When a user pulls the removable head off a pump, a spring inside it pushes the piston backward with about 50 N, and this part must keep the piston in. It closes the rear of the head's barrel, 31.92 mm outside, which has an M24 x 1 thread 9 mm deep; measured from the barrel's end, the piston's 19.9 mm cup has to be stopped 7 mm inside, while the cup's 10 mm nose slides through to meet the drive. The head goes back into a 32 mm bore by hand with this end first, and other parts begin 8 mm behind the barrel, except the drive's 14 mm pushrod, which follows the nose to 6 mm behind the barrel at the end of each stroke. It sees grease but no solvent, comes off only for work on the piston and its spring, and is needed 600 times a year.

Fifty newtons is nothing for an M24 thread, so ease of making decides: stainless 303, which turns easily. The plug is 7 mm long, which puts its face exactly where the cup must stop; 5 mm of it is threaded and 2 mm is a relief, 22.5 mm across, so that the flange seats flat. The flange is 31.5 mm across, a little under the barrel, and 4 mm thick, leaving 4 mm free behind it, or 2 mm to the pushrod at the end of its stroke. Its rear edge has a 2.5 mm chamfer, which brings the leading end down to 26.5 mm and guides the head into the 32 mm bore. The middle hole is 10.5 mm, 0.25 mm clear of the nose all round. Two 3 mm holes, 18 mm apart, take a pin spanner.

The model, in CadQuery:

```python
"""Head cap. z runs to the rear from the plug's inner face; the barrel's end is at z = 7."""

import cadquery as cq

BARREL_D = 32
CAP_THREAD, CAP_PLUG, CAP_L = 24, 7, 4  # M24 x 1
NOSE_D = 10

cap = (
    cq.Workplane("XY")
    .circle(CAP_THREAD / 2)
    .extrude(CAP_PLUG - 2)
    .faces("<Z")
    .edges()
    .chamfer(0.7)
    .faces(">Z")
    .workplane()
    .circle((CAP_THREAD - 1.5) / 2)
    .extrude(2)
    .faces(">Z")
    .workplane()
    .circle((BARREL_D - 0.5) / 2)
    .extrude(CAP_L)
    .faces(">Z")
    .edges()
    .chamfer(2.5)  # leads the head into the mount
)
cap = (
    cap.faces(">Z")
    .workplane(origin=(0, 0, 0))
    .hole(NOSE_D + 0.5)
    .faces(">Z")
    .workplane(origin=(0, 0, 0))
    .pushPoints([(-9, 0), (9, 0)])  # for a pin spanner
    .hole(3, 3)
)

result = cap
```
